A small drone stands on four of these. Each closes a gear pod from below and glows, so that the pilot can see it. 400,000 a year.

Origin on the rotor axis, x outward, z up from the pod's rim.

- Rim: ring of 21.7 mm bore and 23.8 mm outside, joined to one of 12.7 and 14.8 mm at x −11.9.
- Bosses with 1.15 mm bores, ending at z 0: (11.4, ±6.6), 3.7 mm across; (−21.2, 0), 4.8 mm.
- Gear: radius 10.4 mm, its teeth from z 1.1 up; the head of its shaft reaches down to z −1.0.
- Motor at x −11.9: 8.5 mm can, front face z 4.2; its 4.1 mm pinion and shaft reach z −0.8. Keep the can from creeping down.
- Lamp: 3 mm, lying along x; its leads go up at the slot near x −17.

The motor sheds 1.25 W into air that comes down past it and must get out. The rim must stand 12 to 15 mm above the ground. Landings can put the whole 1.7 N on one foot.

It must pass light and take knocks, so I injection mould it in smoked polycarbonate. It is a double cup, 8 mm deep with a 1.1 mm floor and walls of 1.2 to 1.5 mm, following both rings of the rim. A lip 0.5 mm high centres it in the larger bore.

Under the gear a hollow, rounded peg adds 5 mm, which puts the rim 13 mm above the ground. The peg narrows to its tip, so it draws from the mould with the cup.

Three screws go up into the pod's bosses, through two ears and a deeper leg at x −21.2.

Two ribs stand up beside the motor's axis, from 2.8 to 5.9 mm out. That clears the pinion, and they end 0.2 mm under the can, so it can't work its way down. Beside them, three slots of 1.6 × 8 mm in the floor let the motor's air out.

A small cradle on the floor carries the lamp. It is open on top, so a drop of glue holds the lamp in it.

The part in build123d (millimetres):

```python
"""Foot. The rotor axis stands at x 37 and the pod's rim at z 8; z 0 is the underside of the cup's floor."""

import math
from build123d import *

WALL = 1.1
DRAFT = 1.0
FINE_DRAFT = 0.5  # ribs, bores and guides
COVE = WALL / 2  # radius of the inside corners between walls
PLAY = 0.2  # between the motor's can and its rests
SMALL_CLEAR = 1.6
SMALL_WELL = 3.1
ARM_LENGTH = 37
PEG_H = 5  # how far the landing peg reaches below the cup
SEAM = 18.7  # height at which the pod is widest; its walls lean in from there down to the rim
VENT_W = 1.6
LAMP_D = 3
LAMP_FLANGE = 1
MODULE = 0.3
PINION_TEETH = 11
GEAR_TEETH = 68
MESH_PLAY = 0.05  # on the centres: the teeth neither bind nor lose touch if the mould strays by 0.1
MOTOR_X = ARM_LENGTH - MODULE * (PINION_TEETH + GEAR_TEETH) / 2 - MESH_PLAY
MOTOR_Z = 12.2  # its front face; the shaft points down
POD_Z = 8
POD_R = 12.1
LOBE_R = 7.6
POD_ROOM, LOBE_ROOM = 10.85, 6.35
EAR_R = 13.2
EAR_ANGLE = 30
EAR_D = 3.9
EAR_Z = 6.3
EARS = [(ARM_LENGTH + EAR_R * math.cos(math.radians(EAR_ANGLE)), side * EAR_R * math.sin(math.radians(EAR_ANGLE))) for side in (-1, 1)]
LEG_X, LEG_D, LEG_Z = MOTOR_X - 9.3, 4.8, 2.8
FOOT_SCREWS = [*EARS, (LEG_X, 0)]
FOOT_R, FOOT_DRAFT, FOOT_FLANGE, FOOT_LIP = 11.1, 4, 1.1, 0.5
MOTOR_REST_R = (2.8, 5.9)
POD_LAMP_X, POD_LAMP_Z = 32, 3.4
PEG_X, PEG_R, PEG_TIP_R = ARM_LENGTH + 1.5, 4, 1.7
FOOT_VENTS, FOOT_VENT_L = [(MOTOR_X + dx, 0) for dx in (-2.6, 2.6, 5.4)], 8  # rotor air runs down the motor's can and leaves here: 1.25 W warm it by about 50 K


def lean(height, draft=DRAFT):
    return abs(height) * math.tan(math.radians(draft))


def outline(points, inset=0):
    with BuildSketch() as sketch:
        Polygon(*points, align=None)
        if inset:
            offset(amount=-inset, kind=Kind.INTERSECTION)
    return sketch.sketch


def tapered(sketch, z0, z1, draft=DRAFT):
    """The sketch at height z0, drawn up or down to z1 and narrowing by the draft."""
    face = sketch.face() if sketch.face().normal_at().Z > 0 else -sketch.face()
    solid = Solid.extrude_taper(face, (0, 0, abs(z1 - z0)), draft) if draft else Solid.extrude(face, (0, 0, abs(z1 - z0)))
    return (solid if z1 > z0 else solid.mirror(Plane.XY)).moved(Pos(0, 0, z0))


def pad(xs, ys, z0, z1, mode=Mode.ADD, draft=DRAFT):
    """A rib, block or pocket that spans xs and ys at z0 and narrows toward z1."""
    (x0, x1), (y0, y1) = sorted(xs), sorted(ys)
    add(tapered(outline([(x0, y0), (x1, y0), (x1, y1), (x0, y1)]), z0, z1, draft), mode=mode)


def posts(places, d, z0, z1, mode=Mode.ADD, draft=FINE_DRAFT):
    """Bosses or holes that are d across at z0 and narrow toward z1."""
    height, planes = abs(z1 - z0), [Plane((x, y, z0), x_dir=(1, 0, 0), z_dir=(0, 0, z1 - z0)) for x, y in places]
    add([Solid.make_cone(d / 2, d / 2 - lean(height, draft), height, p) if draft else Solid.make_cylinder(d / 2, height, p) for p in planes], mode=mode)


def holes(places, d, z0, z1, draft=0):
    posts(places, d, z0, z1, Mode.SUBTRACT, draft)


def turned(profile, x=0, arc=360):
    """The profile (r, z) revolved about an upright axis at x."""
    with BuildPart() as body:
        with BuildSketch(Plane.XZ):
            Polygon(*profile, align=None)
        revolve(axis=Axis.Z, revolution_arc=arc)
    return body.part.moved(Pos(x, 0, 0))


def span(width, centre=0):
    return centre - width / 2, centre + width / 2


ROTOR_AT, MOTOR_AT = [(ARM_LENGTH, 0)], [(MOTOR_X, 0)]


def peg(inset=0, top=0):
    """The landing peg up to height top; with an inset, its hollow."""
    slope = (PEG_R - PEG_TIP_R) / PEG_H
    r = lambda z: PEG_R + slope * z - inset * math.hypot(1, slope)
    with BuildPart() as cone:
        add(turned([(0, inset - PEG_H), (r(inset - PEG_H), inset - PEG_H), (r(top), top), (0, top)], PEG_X))
        fillet(cone.edges().filter_by(GeomType.CIRCLE).sort_by(Axis.Z)[0], 1.5 - inset)
    return cone.part


def foot_rooms(grow=0):
    with BuildPart() as rooms:
        posts(ROTOR_AT, 2 * (POD_ROOM - 1.15 + grow), POD_Z + FOOT_LIP, WALL - grow, draft=2.5)
        posts(MOTOR_AT, 2 * (LOBE_ROOM - 0.1 + grow), POD_Z + FOOT_LIP, WALL - grow, draft=DRAFT)
        fillet(rooms.edges().group_by(Axis.Z)[0], COVE + grow)
        add(peg(WALL - grow, WALL))
    return rooms.part


flange = POD_Z - FOOT_FLANGE
with BuildPart() as foot:
    posts(ROTOR_AT, 2 * FOOT_R, flange, 0, draft=FOOT_DRAFT)
    posts(MOTOR_AT, 2 * (LOBE_R - lean(SEAM - POD_Z)), POD_Z, 0, draft=DRAFT)
    fillet(foot.edges().group_by(Axis.Z)[0], 0.5)
    posts(ROTOR_AT, 2 * (POD_R - lean(SEAM - POD_Z)), POD_Z, flange, draft=FOOT_DRAFT)
    posts(EARS, EAR_D - 0.15, POD_Z, EAR_Z, draft=0)
    posts([(LEG_X, 0)], LEG_D + 0.1, POD_Z, LEG_Z)
    pad((LEG_X, MOTOR_X - LOBE_ROOM), span(LEG_D - 0.4), POD_Z, LEG_Z)
    posts(ROTOR_AT, 2 * POD_ROOM - 0.2, POD_Z, POD_Z + FOOT_LIP, draft=3)  # lip that centres it in the pod
    add(peg())
    add(foot_rooms(), mode=Mode.SUBTRACT)
    with BuildSketch():
        with Locations(*FOOT_VENTS):
            SlotOverall(FOOT_VENT_L, VENT_W, rotation=90)
    extrude(amount=WALL, mode=Mode.SUBTRACT)
    holes(FOOT_SCREWS, SMALL_CLEAR, EAR_Z, POD_Z)
    holes([(LEG_X, 0)], SMALL_WELL - 0.2, LEG_Z, EAR_Z, FINE_DRAFT)
    for side in (-1, 1):  # rests that keep the motor from working down
        pad(span(1.3, MOTOR_X), [side * r for r in MOTOR_REST_R], WALL, MOTOR_Z - PLAY, draft=FINE_DRAFT)
        pad(span(1.2, MOTOR_X), (side * (MOTOR_REST_R[1] - 0.5), side * (LOBE_ROOM + 0.3)), WALL, POD_Z, draft=FINE_DRAFT)
    pad(span(1.3, POD_LAMP_X + LAMP_FLANGE + 0.65), span(5.4), WALL, POD_LAMP_Z)  # cradle of the lamp
    with Locations((POD_LAMP_X + 2, 0, POD_LAMP_Z)):
        Cylinder(LAMP_D / 2 + 0.03, 3, rotation=(0, 90, 0), mode=Mode.SUBTRACT)

result = foot.part
```
